A toy robot's chest has a glowing window, lit by small lamps on a board about 17 mm behind it, and this piece fills the window and must spread the light so that the lamps don't show as points. The opening goes through a 1.6 mm shell that curves both ways; from its lowest point, on the centre line, it widens to 17.9 mm on each side at 25.6 mm up, ends in corners 16 mm out and 28.1 mm up, and dips to 21.8 mm up in the middle. Children will press and knock it, it must never come out forwards, and the shell is open from behind during assembly; 100,000 a year.

Polycarbonate passes light and takes knocks without cracking, and moulding it in a frosted grade spreads the light with no added film.

- The pane follows the chest's curve and stands 0.8 mm proud, so it reads as a lens. It is 1.6 mm thick.
- It clears the opening by 0.1 mm all round.
- A flange, 1.4 mm wider than the opening and 1.2 mm thick, lies behind the shell with a 0.1 mm gap for cement. The lens goes in from behind, so a pull or a failed bond can't bring it out forwards.
- Behind the pane the piece is hollowed, which leaves a rim that joins pane and flange and avoids a thick, sinking middle.
- The back carries round cells, 2.6 mm across, 0.3 mm deep and 3.8 mm apart. Their edges break up the bright spots of the lamps. They stay clear of the rim.

The model, in FreeCAD:

```python
"""Chest lens.

x runs across, y is the height above the floor, and z runs forward from the seam between the torso's front and back halves.
The opening's lowest point is at y = 153.9.
"""

import FreeCAD as App
import Part
from FreeCAD import Vector
import math

WALL = 1.6
DRAFT = 1.0  # degrees
CEMENT = 0.1  # gap under cemented trim
TALL = 48  # higher than any half shell
CHEST = [(116, 29, 20, 2.7), (133, 29, 20, 2.7), (141, 29, 20.5, 2.6), (147, 31.5, 23, 2.5), (158, 37.5, 28.5, 2.3), (168, 41, 30.5, 2.3), (178, 42, 29, 2.4), (187, 40.5, 24, 2.6), (193, 37.8, 17.5, 2.8), (199.5, 33, 6, 2.8)]
LENS = [(0, 153.9), (6, 154.4), (11.7, 156.8), (15.2, 162), (16.9, 170), (17.9, 179.5), (16, 182), (12, 179), (7, 176.7), (0, 175.7)]
DIFFUSER_D, DIFFUSER_PITCH, DIFFUSER_DEEP = 2.6, 3.8, 0.3  # round cells on the lens's back
LENS_FLANGE = 1.4
PANE_T = 1.2


def running(lengths):
    """The running total of the lengths, from 0."""
    run = [0]
    for length in lengths:
        run.append(run[-1] + length)
    return run


def span(run, s):
    """The index of the span of a running total that holds s."""
    return min(sum(r <= s for r in run) - 1, len(run) - 2)


def clamped_spline(points, first, last):
    """The cubic spline through points at parameters 0, 1, 2 and so on, with the given derivatives at its ends."""
    n = len(points) - 1
    sweep = [(points[0] + first * (1 / 3), 0.0)]
    for k in range(1, n):
        a = 1.5 if k == 1 else 1.0
        b = 3.5 if k in (1, n - 1) else 4.0
        c = 1.5 if k == n - 1 else 1.0
        r, g = sweep[-1]
        pivot = b - a * g
        sweep.append(((points[k] * 6.0 - r * a) * (1 / pivot), c / pivot))
    poles = [points[-1], points[-1] - last * (1 / 3)]
    for r, g in reversed(sweep):
        poles.append(r - poles[-1] * g)
    poles.append(points[0])
    poles.reverse()
    curve = Part.BSplineCurve()
    curve.buildFromPolesMultsKnots(poles, [4] + [1] * (n - 1) + [4], [float(k) for k in range(n + 1)], False, 3)
    return curve.toShape()


def arch(y, w, high, n, foot):
    """One section of a body: a superellipse from one edge of the seam to the other, leaning in by the draft."""
    lean, fine = min(math.tan(math.radians(1.5 * DRAFT)) * high / w, 0.5), []
    power = 2 / n
    for k in range(121):
        c, s = -math.cos(k * math.pi / 120), abs(math.sin(k * math.pi / 120)) * (k < 120)
        fine.append((math.copysign(abs(c) ** power, c) * (1 - lean * s ** power), s ** power))
    run = running([math.hypot((b[0] - a[0]) * w, (b[1] - a[1]) * high) for a, b in zip(fine, fine[1:])])
    points = []
    for k in range(13):
        s = run[-1] * k / 12
        i = span(run, s)
        t = (s - run[i]) / (run[i + 1] - run[i])
        across, up = (a + (b - a) * t for a, b in zip(fine[i], fine[i + 1]))
        points.append(Vector(w * across, y, (high - foot) * up + foot))
    first, last = (Vector(w * lean, 0, way * high).normalize() * (run[-1] / 12) for way in (1, -1))
    return clamped_spline(points, first, last)


def evened(rows, step):
    """Rows at even steps, on curves that pass through the given ones and never overshoot them."""
    steps = [max(math.dist(a[:2], b[:2]), abs(a[2] - b[2])) for a, b in zip(rows, rows[1:])]
    rates = [[(v - u) / h for u, v in zip(a, b)] for a, b, h in zip(rows, rows[1:], steps)]
    slopes = [rates[0]]
    for a, b in zip(rates, rates[1:]):
        slopes.append([2 * p * q / (p + q) if p * q > 0 else 0 for p, q in zip(a, b)])
    slopes.append(rates[-1])
    run, count, out = running(steps), max(round(sum(steps) / step), 9), []
    for i in range(count + 1):
        s = run[-1] * i / count
        k = span(run, s)
        t, h = (s - run[k]) / steps[k], steps[k]
        out.append([(1 + 2 * t) * (1 - t) ** 2 * a + t * (1 - t) ** 2 * h * p + t * t * (3 - 2 * t) * b + t * t * (t - 1) * h * q for a, b, p, q in zip(rows[k], rows[k + 1], slopes[k], slopes[k + 1])])
    return out


def grown(rows, grow):
    """The rows of a body that lies so much further out."""
    out = []
    for k, (y, w, depth, n) in enumerate(rows):
        before, after = rows[max(k - 1, 0)], rows[min(k + 1, len(rows) - 1)]
        dy, dw, rise = after[0] - before[0], after[1] - before[1], after[2] - before[2]
        out.append((y, w + grow / max(dy / math.hypot(dw, dy), 0.4), depth + grow * min(math.hypot(1, rise / dy), 2.5), n))
    return out


def chest_body(grow=0.0):
    """All that lies under the chest's smooth skin, through rows (y, half width, depth, fullness)."""
    foot = min(grow, 0) / 8
    arches = [Part.Wire([arch(*row, foot)]) for row in evened(grown(CHEST, grow), 4.5)]
    skin = Part.makeLoft(arches, False, False, False, 8).Faces[0]
    return skin.extrude(Vector(0, 0, -TALL))


def moved_out(points, by):
    """The corners of a closed line drawn so far to its right."""
    out = []
    for k, p in enumerate(points):
        a = (p - points[k - 1]).normalize()
        b = (points[(k + 1) % len(points)] - p).normalize()
        mitre = (a + b) * (1 / (1 + a.dot(b)))
        out.append(p + Vector(mitre.y, -mitre.x, 0) * by)
    return out


def spline(points):
    curve = Part.BSplineCurve()
    curve.interpolate(points)
    return curve.toShape()


def lens_outline(grow=0.0):
    """The whole outline from its right half, with two corners at each end of the top and smooth curves between them."""
    half = [Vector(x, y, 0) for x, y in LENS]
    ring = moved_out(half + [Vector(-p.x, p.y, 0) for p in reversed(half[1:-1])], grow)
    return Part.Wire([
        Part.makeLine(ring[5], ring[6]),
        spline(ring[6:13]),
        Part.makeLine(ring[12], ring[13]),
        spline(ring[13:] + ring[:6]),
    ])


def prism(grow=0.0):
    """The lens's outline drawn along the pull."""
    return Part.Face(lens_outline(grow)).extrude(Vector(0, 0, TALL))


def diffuser(body):
    """Cutters for the round cells within the outline and clear of its rim, up to a body."""
    field, rim = prism(), lens_outline()
    rise, margin = DIFFUSER_PITCH * math.sin(math.radians(60)), DIFFUSER_D / 2 + WALL + 0.2
    cells = []
    for j in range(8):
        for i in range(-5, 5):
            x, y = (i + j % 2 / 2) * DIFFUSER_PITCH, LENS[0][1] + margin + 0.5 + j * rise
            if field.isInside(Vector(x, y, 1), 1e-6, False) and rim.distToShape(Part.Vertex(x, y, 0))[0] > margin:
                cells.append(Part.makeCylinder(DIFFUSER_D / 2, TALL - 5, Vector(x, y, 5)))
    return Part.makeCompound(cells).common(body)


lens = chest_body(0.8).common(prism(-CEMENT))
flange = chest_body(-WALL - CEMENT).common(prism(LENS_FLANGE))  # flange behind the window
lens = lens.fuse(flange).removeSplitter()
lens = lens.cut(chest_body(-WALL - CEMENT - PANE_T))
lens = lens.cut(chest_body(0.8 - WALL).common(prism(-WALL)))
lens = lens.cut(diffuser(chest_body(0.8 - WALL + DIFFUSER_DEEP)))

result = lens
Part.show(result)
```
